- Job: the hollow column of a desktop robot arm's base, between bench plate and lid. Datum: centre of its underside, z up.
- Below: the plate has four spigots, 7.2 mm across and 1.5 high, on a 68 mm square. M4 screws rise through them into the lid.
- Above: the lid sits at z = 57.5, with an eight-sided key 85.7 across flats, 2.5 deep.
- Inside hangs a drive 82 across, with eight ribs reaching 88, down to z = 23; below that it is 72 across, down to z = 12. Screw heads under the four ribs nearest the front and back reach down to z = 20. A plug 21 wide enters it from the front at z = 18.5, and another like it from the back.
- A circuit board, 62 × 50 × 1.6, slides in from the back, underside at z = 2.5. A hatch 51.4 wide and 25.5 high closes the back on two 3 mm tapping screws at ±18.5, z = 15.5.
- Loads: 37 N m tilting, 36 N m twisting.
- Outside within 110 mm square. Dry classroom; 300 a year.

Tilt and twist pass through the four screws, so the corners matter most. The outside is 95 mm square with its corners cut to a 107 mm circle. The inside is eight-sided, 86 mm across flats, which leaves 10.5 mm of solid plastic at each corner round a 4.5 mm screw hole. The same shape gives the drive's ribs room in its angles and takes the lid's key.

Tilting over a corner asks 37 / 0.096 = 385 N of one screw, less than the 940 N it clamps with, so the column stays in compression.

It is printed upright in ABS, with solid walls 4.5 mm thick; under the ribbed panels 2.7 mm remains. Runners for the board and bosses for the hatch screws grow from the walls in the same print. The spigot seats are 7.8 mm, as two large prints never agree exactly across their corners. A front window, 22 mm wide, lets the plug through.

The model, in CadQuery:

```python
"""Base housing. z = 0 is the bench plate's underside, so the column's own underside lies at z = 10; the front looks along +x."""

import cadquery as cq

CLEAR = {2: 2.4, 3: 3.4, 4: 4.5}
PILOT_D = 2.4
PRINT_PLAY = 0.3  # beside and between printed pieces
BASE_T = 10
HOUSING_W, HOUSING_R, HOUSING_BLEND, HOUSING_WALL, HOUSING_TOP = 95, 53.5, 8, 4.5, 67.5
POST = 34
SPIGOT_D = 7.2
SPIGOT_H = 1.5
PANEL_W, PANEL_Z, PANEL_DEEP = 49, 38, 1
WINDOW_W, WINDOW_Z = 22, (18, 36)
POST_SEAT_D, POST_SEAT = SPIGOT_D + 2 * PRINT_PLAY, SPIGOT_H + PRINT_PLAY  # play all round each spigot, for what two prints stray across the corners
BOARD_L = 62
BOARD_W = 50
BOARD_T = 1.6
BOARD_Z = 12.5
BOARD_X = (BOARD_L - HOUSING_W) / 2 + HOUSING_WALL + PRINT_PLAY
RUNNER_LIP, RUNNER_W, RUNNER_TOP = 1, 6, 17  # the board slides in two grooved runners
HATCH_W, HATCH_SCREW_Y, HATCH_SCREW_Z, HATCH_BOSS, HATCH_BOSS_L = 52, 18.5, 25.5, 8, 9


def block(x0, x1, y0, y1, z0, z1):
    return cq.Workplane("XY", origin=(x0, y0, z0)).box(x1 - x0, y1 - y0, z1 - z0, centered=False)


def bores(d, z0, z1):
    return cq.Workplane("XY", origin=(0, 0, z0)).rarray(2 * POST, 2 * POST, 2, 2).circle(d / 2).extrude(z1 - z0)


def front_wall():
    return cq.Workplane("YZ", origin=(HOUSING_W / 2, 0, PANEL_Z))


def housing_column():
    height = HOUSING_TOP - BASE_T
    disc = cq.Workplane("XY", origin=(0, 0, BASE_T)).circle(HOUSING_R).extrude(height)
    return (
        cq.Workplane("XY", origin=(0, 0, BASE_T))
        .rect(HOUSING_W, HOUSING_W)
        .extrude(height)
        .intersect(disc)
        .edges("|Z")
        .fillet(HOUSING_BLEND)
    )


def housing_room():
    """Eight-sided, which leaves the corners solid for the screws"""
    width = HOUSING_W - 2 * HOUSING_WALL
    square = cq.Workplane("XY", origin=(0, 0, BASE_T)).rect(width, width).extrude(HOUSING_TOP - BASE_T)
    return square.intersect(square.rotate((0, 0, 0), (0, 0, 1), 45))


def panel_recess():
    half, notch, dip = PANEL_W / 2, 11, 2
    side = [(half, -half), (half, -notch), (half - dip, dip - notch), (half - dip, notch - dip), (half, notch)]
    corners = side + [(-y, x) for x, y in side] + [(-x, -y) for x, y in side] + [(y, -x) for x, y in side]
    return (
        front_wall()
        .polyline(corners)
        .close()
        .extrude(-PANEL_DEEP)
        .edges("|X")
        .filter(lambda e: min(abs(e.Center().y), abs(e.Center().z - PANEL_Z)) > half - 0.01)
        .fillet(4.5)
    )


def hatching(centres, lengths, width, angle):
    bars = front_wall()
    for centre, length in zip(centres, lengths):
        bars = bars.pushPoints([centre])
        if length > width:
            bars = bars.slot2D(length, width, angle)
        else:
            bars = bars.circle(width / 2)
    return bars.extrude(-(PANEL_DEEP + 0.8))


def housing_wall():
    tall = hatching([(4.6 * k, -4.6 * k) for k in range(-3, 4)], [3, 17, 30, 42, 30, 17, 3], 3, 45)
    low = hatching([(-13, 6), (-8, 10), (0, 10), (8, 10), (13, 14)], [3, 14, 14, 14, 3], 3, -45)
    panel = panel_recess()
    shell = housing_column().cut(housing_room())
    for angle, ribs in ((0, low), (90, tall), (180, low), (270, tall)):
        shell = shell.cut(panel.rotate((0, 0, 0), (0, 0, 1), angle))
        shell = shell.cut(ribs.rotate((0, 0, 0), (0, 0, 1), angle))
    return shell


half, back = HOUSING_W / 2, HOUSING_WALL - HOUSING_W / 2
lip, side, end, top = BOARD_W / 2 - RUNNER_LIP, BOARD_W / 2 + PRINT_PLAY, BOARD_X + BOARD_L / 2 + PRINT_PLAY, BOARD_Z + BOARD_T
groove = [(side, BOARD_Z), (side, top), (lip - 0.2, top + side - lip + 0.2)]

runner = block(back, end + 3, lip, lip + RUNNER_W, BASE_T, RUNNER_TOP)
boss = block(
    back, back + HATCH_BOSS_L,
    HATCH_SCREW_Y - HATCH_BOSS / 2, lip + RUNNER_W,
    HATCH_SCREW_Z - HATCH_BOSS / 2, HATCH_SCREW_Z + HATCH_BOSS / 2,
)
board_slide = (
    cq.Workplane("YZ", origin=(end, 0, 0))
    .polyline(groove + [(-y, z) for y, z in reversed(groove)])
    .close()
    .extrude(-(end + half))
)
hatch_screws = (
    cq.Workplane("YZ", origin=(PANEL_DEEP - half, 0, HATCH_SCREW_Z))
    .pushPoints([(HATCH_SCREW_Y, 0), (-HATCH_SCREW_Y, 0)])
    .circle(PILOT_D / 2)
    .extrude(HOUSING_WALL + HATCH_BOSS_L)
)

housing = (
    housing_wall()
    .cut(block(half - 6, half, -WINDOW_W / 2, WINDOW_W / 2, *WINDOW_Z))
    .cut(block(-HOUSING_W, 0, -HATCH_W / 2, HATCH_W / 2, BASE_T, WINDOW_Z[1]))
    .union(runner)
    .union(runner.mirror("XZ"))
    .union(boss)
    .union(boss.mirror("XZ"))
    .cut(board_slide)
    .cut(hatch_screws)
    .cut(bores(POST_SEAT_D, BASE_T, BASE_T + POST_SEAT))
    .cut(bores(CLEAR[4], BASE_T, HOUSING_TOP))
)

result = housing
```
